The base of one foot of a top-heavy 69 kg standing robot carries the leg and should put as much weight as possible at floor level. From the leg's axis, forward positive, it takes a column flange on four M8 screws (±26, ±43), two ankle brackets on M4 (±68, ±8), a heel cap on M4 (±55, −137.5), a heel bracket on M4 (±39, −131) with an M4 earth screw (−28.5, −131), and four 30 mm pads, 5 mm thick, bonded beneath (±68, 188 and −128). M10 bolts from under a plinth enter at (±58, 152 and −92) and hold against a 100 N push 1,265 mm up, shared by two feet. A cover leaves 187 by 359 mm, centred 30 mm forward; pads, plate and the cover's 3 mm top may stand 30 mm high. Indoors; ten a year.

Weight at the floor is half of this part's job, so it is steel and nearly fills the cover: 176 × 348 × 20 mm, about 9.5 kg. Aluminium of the same size would weigh a third of that. With pads and cover the foot stands 28 mm high.

The outline is laser-cut with 22 mm corners. All holes are then drilled and tapped in a jig. The M8 and M10 threads go right through, so the plinth's bolts can enter from below and have two diameters of thread. The M4 threads are blind, 7 mm deep for the heel cap and 10 mm for the brackets, which leaves the underside closed there. No nuts are needed under the foot, where the pads leave only 5 mm. The plate is painted against rust, except under the heel bracket's foot, 90 × 19 mm, and in the three threads there: these are masked and stay bare, because the mains earth reaches the plate through them.

The part in FreeCAD (millimetres):

```python
"""Sole plate, about the leg's axis. Forward is -y, x runs to the robot's left, and z = 0 is the floor under the pads."""

import FreeCAD as App
import Part
from FreeCAD import Vector

Z = Vector(0, 0, 1)
PITCH = {2: 0.4, 2.5: 0.45, 3: 0.5, 4: 0.7, 5: 0.8, 6: 1, 8: 1.25, 10: 1.5, 12: 1.5}  # M12 is a fine thread
SKIN = 3
LEG_W = 186
SOLE_Y = -30
HEEL_SCREW = (55, 137.5)
PAD, SOLE_PLATE, SOLE_T = (30, 5), (176, 348, 22), 20
ANCHORS = (58, 122)
INLET_FOOT_SCREW = (39, 131)
INLET_EARTH_X = -28.5
FLANGE_BOLTS = (26, 43)
RAIL_T = 6
ANKLE_FOOT_SCREW = (16, 8)


def corners(u, v, about=(0, 0)):
    return [(about[0] + a * u, about[1] + b * v) for a in (-1, 1) for b in (-1, 1)]


def mirrored(half):
    """A whole outline from its right half."""
    return half + [(-u, v) for u, v in reversed(half) if u]


def at_z(z, points):
    return [Vector(x, y, z) for x, y in points]


def drill(shape, points, way, d, depth):
    return shape.cut([Part.makeCylinder(d / 2, depth, p, way) for p in points])


def tap(shape, points, way, size, depth, blind=False):
    """Tapped holes; a blind one is drilled three pitches deeper."""
    shape = drill(shape, points, way, size, depth)
    if blind:
        shape = drill(shape, points, way, size - PITCH[size], depth + 3 * PITCH[size])
    return shape


RAIL_X = LEG_W / 2 - SKIN - RAIL_T  # back of the leg's side rail, which an ankle bracket holds
ANKLE_FOOT_HOLES = [(RAIL_X - ANKLE_FOOT_SCREW[0], s * ANKLE_FOOT_SCREW[1]) for s in (-1, 1)]
HEEL_HOLES = [(s * HEEL_SCREW[0], HEEL_SCREW[1]) for s in (-1, 1)]
INLET_FOOT_HOLES, INLET_EARTH = [(s * INLET_FOOT_SCREW[0], INLET_FOOT_SCREW[1]) for s in (-1, 1)], (INLET_EARTH_X, INLET_FOOT_SCREW[1])
SOLE_TOP = PAD[1] + SOLE_T

width, length, radius = SOLE_PLATE
plate = Part.makeBox(width, length, SOLE_T, Vector(-width / 2, SOLE_Y - length / 2, PAD[1]))
plate = plate.makeFillet(radius, [e for e in plate.Edges if e.BoundBox.ZLength > SOLE_T / 2])
plate = tap(plate, at_z(SOLE_TOP, corners(*FLANGE_BOLTS)), -Z, 8, SOLE_T)
plate = tap(plate, at_z(SOLE_TOP, HEEL_HOLES), -Z, 4, 7, True)
plate = tap(plate, at_z(SOLE_TOP, INLET_FOOT_HOLES + [INLET_EARTH] + mirrored(ANKLE_FOOT_HOLES)), -Z, 4, 10, True)
plate = tap(plate, at_z(SOLE_TOP, corners(*ANCHORS, (0, SOLE_Y))), -Z, 10, SOLE_T)  # for M10 bolts from under a plinth, where visitors can lean on it

result = plate
Part.show(result)
```
